Our vacuum gauges leave the clean room with an open port, and dirt in it would ruin the reading. Design a cover for shipping and storage that the customer pulls off by hand without tools and can put back.

It goes on a KF16 flange. From the sealing face: the rim is 30 mm across and 3 mm thick, then the back slopes away at 15° toward a 12.7 mm tube. The sealing face must be covered and must not be scratched. Nothing may enter the port or shed particles into it. The space around and behind the flange is free. It should stay on when the parcel is dropped, at 0 to 50 °C. Quantity: 10,000 a year.

LDPE is soft enough not to mark a turned steel face and stretches without cracking, so the cover can be a plain moulded cap with its own catches.

It is 33.4 mm across and 8 mm high overall, with a 1.4 mm floor that lies flat over the sealing face. Inside there is 0.2 to 0.3 mm of room round the rim, opening toward the mouth as draft.

Three nibs, each 14° long, reach 0.4 mm inward behind the rim. Passing the rim stretches the cap by up to 0.4 / 15 = 2.7%, easy for LDPE. Both faces of each nib slope, so the cap pushes on, tips off, and strips from a plain core without slides. Three short nibs need less force than a full bead; I estimate about 30 N to tip it off, to be tried along with a drop test.

The nibs also hold the floor down. At the rim's edge, 15 mm from the axis, their undersides are 2.75 mm from the floor and the rim is 3 mm thick, so they overlap the edge by 0.25 mm and press the floor on the sealing face; warming to 50 °C takes up about 0.14 mm of that. Nibs 0.4 mm farther from the floor would let the cap lift by 0.15 mm, and fine dust could creep round the rim into the port. LDPE slackens under a lasting stretch, so the trials must also show that the floor still lies tight after weeks at 50 °C.

The model, in build123d:

```python
"""Dust cap. Three nibs spring over the flange's rim; it tips off with about 30 N."""

from build123d import *

KF_D = 30
KF_RIM = 3
CAP_R, CAP_H, CAP_T = 16.7, 8, 1.4
CAP_GRIP, CAP_NIBS, CAP_NIB_ARC = 0.4, 3, 14
CAP_INSIDE = [(0, 0), (KF_D / 2 + 0.2, 0), (KF_D / 2 + 0.3, CAP_H - CAP_T)]
# The nibs' undersides overlap the rim's edge by 0.25, which presses the floor on the sealing face
CAP_NIB = [(KF_D / 2 + 0.4, KF_RIM - 0.8), (KF_D / 2 + 0.4, KF_RIM + 3), (KF_D / 2 - CAP_GRIP, KF_RIM + 0.6), (KF_D / 2 - CAP_GRIP, KF_RIM + 0.3)]


def revolved(section, arc=360, rounds=()):
    """A section turned about z; rounds are (corner, radius)."""
    with BuildPart(mode=Mode.PRIVATE) as body:
        with BuildSketch(Plane.XZ) as sketch:
            Polygon(*section, align=None)
            for corner, radius in rounds:
                fillet(sketch.vertices().sort_by_distance(corner)[0], radius)
        revolve(axis=Axis.Z, revolution_arc=arc)
    return body.part


corner = (CAP_R - 0.2, -CAP_T)
with BuildPart() as cap:
    add(revolved([(0, -CAP_T), corner, (CAP_R, CAP_H - CAP_T), *CAP_INSIDE[::-1]], rounds=[(corner, 1)]))
    with PolarLocations(0, CAP_NIBS):
        add(revolved(CAP_NIB, CAP_NIB_ARC))

result = cap.part
```
